- Job: first gear on a small brushed motor, in the two wheel drives and the side brush drive of a floor robot.
- Shaft: 2 mm, knurled. It ends 4.1 mm above the gear case's floor, which is the datum; the motor's boss stays below the floor.
- Driven wheel: acetal, module 0.6, 20 degrees, 36 teeth, profile shift −0.35, centre distance 14.4 mm. Its teeth lie from 0.8 to 3.8 mm.
- Two motor screw heads, 5.6 mm across, stand 8.5 mm from the shaft's axis.
- Load: up to 15 mN·m with losses, in both directions; up to 6,000 rpm at lower load.
- Greased, closed case.
- 150,000 a year.

The ratio needs 12 teeth to the wheel's 36. Twelve standard teeth would be undercut, so the profile is shifted by +0.35. This also balances the wheel's −0.35 and keeps the centre distance at 14.4 mm.

The teeth are 3.6 mm long, from 0.5 to 4.1 mm over the floor. They overlap the wheel by 0.3 mm on each side, so small errors in pressing cost no face width. The tip radius is 4.4 mm, which clears the screw heads by 1.3 mm.

At 15 mN·m the tooth force is 15 / 3.6 = 4.2 N, about 7 MPa at the root. Moulded acetal carries that easily, and needs no cutting at 150,000 a year. The wheel is acetal too, a pair that wears and squeaks when dry, so it relies on the case's grease.

At sharp tooth roots a load in both directions can start cracks, so the corners there have a radius of 0.15 mm. It reaches 0.14 mm up the flank; the 0.15 mm between the wheel's tips and the pinion's roots leaves room for it.

The 1.92 mm bore presses onto the knurled shaft. A 0.3 mm lead-in starts it straight, and 2.1 mm of material remains between bore and tooth root.

CAD program (build123d, mm):

```python
"""Pinion. z = 0 is its lower face, toward the motor, 0.5 mm over the gear case's floor."""

import functools
import math
from build123d import *

LEAD_IN = 0.4
PINION = (0.6, 12, 0.35)
BACKLASH = 0.15
GEAR_W = 3
ROOT_R = 0.15  # it ends just under the tips of the wheel's teeth
SIDE = Plane.YZ


def polar(r, angle, about=(0, 0)):
    return about[0] + r * math.cos(math.radians(angle)), about[1] + r * math.sin(math.radians(angle))


def shape(*corners, r=0):
    turn = sum(a[0] * b[1] - b[0] * a[1] for a, b in zip(corners, corners[1:] + corners[:1]))
    with BuildSketch() as s:
        Polygon(*(corners if turn > 0 else corners[::-1]), align=None)
        if r:
            fillet(s.vertices(), r)
    return s.sketch


def turned(*profile):
    """The (radius, z) profile revolved about z, with its seam on +y."""
    with BuildPart() as p:
        revolve(SIDE * shape(*profile), Axis.Z)
    return p.part


def bores(d, spots, start, end, lead=LEAD_IN, on=Plane.XY, lean=0):
    """Cored holes from start to end, with a lead-in at the mouth."""
    way = math.copysign(1, end - start)
    mouth = [(d / 2 + lead, start), (d / 2, start + way * lead)] if lead else [(d / 2, start)]
    pin = turned((0, start), *mouth, (d / 2 - abs(end - start) * math.tan(math.radians(lean)), end), (0, end))
    add([pin.moved(on.location * Location(spot)) for spot in spots], mode=Mode.SUBTRACT)


@functools.cache
def teeth(gear):
    """Involute spur teeth, the first one on +x."""
    module, count, shift = gear
    pitch, pressure = module * count / 2, math.radians(20)
    base, tip, root = pitch * math.cos(pressure), pitch + module * (1 + shift), pitch - module * (1.25 - shift)
    involute = lambda a: math.tan(a) - a
    half = lambda r: math.degrees((math.pi / 2 + 2 * shift * math.tan(pressure) - BACKLASH / 2) / count + involute(pressure) - involute(math.acos(min(base / r, 1))))
    start = base if base > root + 0.15 else root
    middle = start + 0.4 * (tip - start)
    with BuildLine() as tooth:
        for side in (-1, 1):
            ThreePointArc(*(polar(r, side * half(r)) for r in (start, middle, tip)))
            if start > root:
                Line(polar(root, side * half(root)), polar(start, side * half(start)))
        Line(polar(tip, -half(tip)), polar(tip, half(tip)))
        Line(polar(root, half(root)), polar(root, 360 / count - half(root)))
    face = Face(Wire([edge.rotate(Axis.Z, 360 * k / count) for k in range(count) for edge in tooth.edges()]))
    return face if face.normal_at().Z > 0 else -face


shaft = 2

with BuildPart() as p:
    extrude(teeth(PINION), GEAR_W + 0.6)
    # the corners at the tooth roots lie 3.06 from the axis, and the next edges 3.38
    fillet(p.edges().filter_by(Axis.Z).filter_by(lambda edge: math.hypot((edge @ 0.5).X, (edge @ 0.5).Y) < 3.2), ROOT_R)
    bores(shaft - 0.08, [(0, 0)], 0, GEAR_W + 0.6, 0.3)

result = p.part
```
